The head of a ball launcher is tilted by hand and held by an M5 thumb screw. The screw clamps the head's ear against a fixed cheek. As the ear turns, it would drag the screw's collar round and slacken it. A part between ear and collar must prevent that.

All sizes count from the screw's axis and from the ear's outer face.

- Ear: round toward the rear, radius 12 mm; it turns by 45° in all.
- Collar of the screw: 10 mm across.
- Fixed cheek: outer face 5 mm below the ear's. It has a hollow 17.7 mm wide, centred on the axis, from 11.1 to about 40 mm behind it and over 5 mm deep.
- Clamping force: about 200 N by hand; the drag on the part is about 0.16 N m.
- The screw's thread has little length to spare, so the part must be thin.
- Handled often, indoors; 10,000 a year.

The drag has to go into the fixed cheek, and its hollow is the only hold within reach. So the part is a flat plate under the collar with one tab bent down behind the ear.

The plate is 17.4 mm wide and fits the hollow with about 0.3 mm of play, so it can turn only a degree or so before the tab bears. The tab's inner face runs 13.2 mm from the axis and clears the ear by 1.2 mm at every tilt. It reaches 8 mm down, which puts 3 mm of it inside the hollow. The force there is only 0.16 / 0.0137 = 12 N.

Stainless steel, 1 mm thick, takes up little thread, stands the collar's rubbing and needs no coating. A progressive die punches the 5.3 mm hole, cuts the outline and bends the tab with a 1 mm inner radius. The two free corners are cut off by 3 mm, since fingers come near them.

The part in CadQuery (millimetres):

```python
"""Lock plate. Lies between the screw's collar and the ear with its tab in the cheek's hollow, so that the ear can't turn the screw."""

import cadquery as cq

LOCK_T, LOCK_W, LOCK_TAIL, LOCK_ARM, LOCK_TAB, LOCK_BEND_R, LOCK_CORNER = 1, 17.4, 7, 13.7, 8, 1, 3
M5_CLEAR = 5.3

plate = (
    cq.Workplane("XZ")
    .moveTo(-LOCK_TAIL, 0)
    .lineTo(LOCK_ARM - LOCK_T / 2 - LOCK_BEND_R, 0)
    .tangentArcPoint((LOCK_BEND_R, -LOCK_BEND_R))
    .lineTo(LOCK_ARM - LOCK_T / 2, -LOCK_TAB)
    .lineTo(LOCK_ARM + LOCK_T / 2, -LOCK_TAB)
    .lineTo(LOCK_ARM + LOCK_T / 2, -LOCK_BEND_R)
    .tangentArcPoint((-LOCK_BEND_R - LOCK_T, LOCK_BEND_R + LOCK_T))
    .lineTo(-LOCK_TAIL, LOCK_T)
    .close()
    .extrude(LOCK_W / 2, both=True)
    .edges("|Z")
    .edges("<X")
    .chamfer(LOCK_CORNER)
    .cut(cq.Workplane("XY").circle(M5_CLEAR / 2).extrude(2, both=True))
)

result = plate
```
